A steered tractor axle has a square steel drum in its middle and a yoke plate at each end; this piece joins them. Measured from the middle of the axle, the drum's side lies at 110 mm and is 220 mm high and 190 mm long. The yoke plate's inner face lies at 419 mm on the centreline, is 116 mm wide and 150 mm high, and leans inward by 7° at the top. A 25 mm drive shaft runs along the centreline. Brackets for the steering cylinder and a rocking stop will be attached to the rear and top faces. The wheel stands 740 mm out and carries 6.4 kN, three times that over bumps, and obstacles push it backward too. Twenty a year, outdoors.

The arm is loaded both up and back, and a shaft has to pass through it. A square hollow section suits all three and gives flat faces for the brackets. Stock tube of 100 × 100 × 10 mm in S355 needs only two saw cuts and welds directly to drum and yoke.

The highest moment is at the drum: 19.2 kN × 630 mm = 12.1 kNm. With its rounded corners the section has about 87 cm³, so it sees 140 MPa. An 80 × 80 × 8 mm tube would see about 270 MPa, too much for a weld that is loaded at every bump. The square tube is as strong backward as upward: on top of the bump's 140 MPa it takes a push of 215 MPa × 87 cm³ / 630 mm = 30 kN at the wheel before it yields at 355 MPa. The whole tractor weighs 25.5 kN.

The inner end is cut square, and the outer end at 7° to lie flat on the leaning yoke plate. The arm is 309 mm long on its centreline. The 80 mm opening leaves 27.5 mm round the shaft.

The part in CadQuery (millimetres):

```python
"""Beam arm. The origin is the middle of the axle; Z runs outward along the arm, Y points up."""

import math
import cadquery as cq

KINGPIN_X, KINGPIN_LEAN = 525, 7
DRUM = 220
BEAM = 100
BEAM_WALL = 10
YOKE_BACK = 80
YOKE_EAR = 25

LEAN = math.radians(KINGPIN_LEAN)
BEAM_END = KINGPIN_X - (YOKE_BACK + YOKE_EAR) / math.cos(LEAN)


def rounded_bar(w, r, low, high):
    return (
        cq.Workplane("XY", origin=(0, 0, low))
        .rect(w, w)
        .extrude(high - low)
        .edges("|Z")
        .fillet(r)
    )


bore = rounded_bar(BEAM - 2 * BEAM_WALL, BEAM_WALL, DRUM / 2, BEAM_END + 20)

# everything beyond the leaning end face
beyond = (
    cq.Workplane(cq.Plane((0, 0, BEAM_END), (1, 0, 0), (0, math.sin(LEAN), math.cos(LEAN))))
    .rect(2 * BEAM, 2 * BEAM)
    .extrude(BEAM)
)

result = rounded_bar(BEAM, 2 * BEAM_WALL, DRUM / 2, BEAM_END + 20).cut(bore).cut(beyond)
```
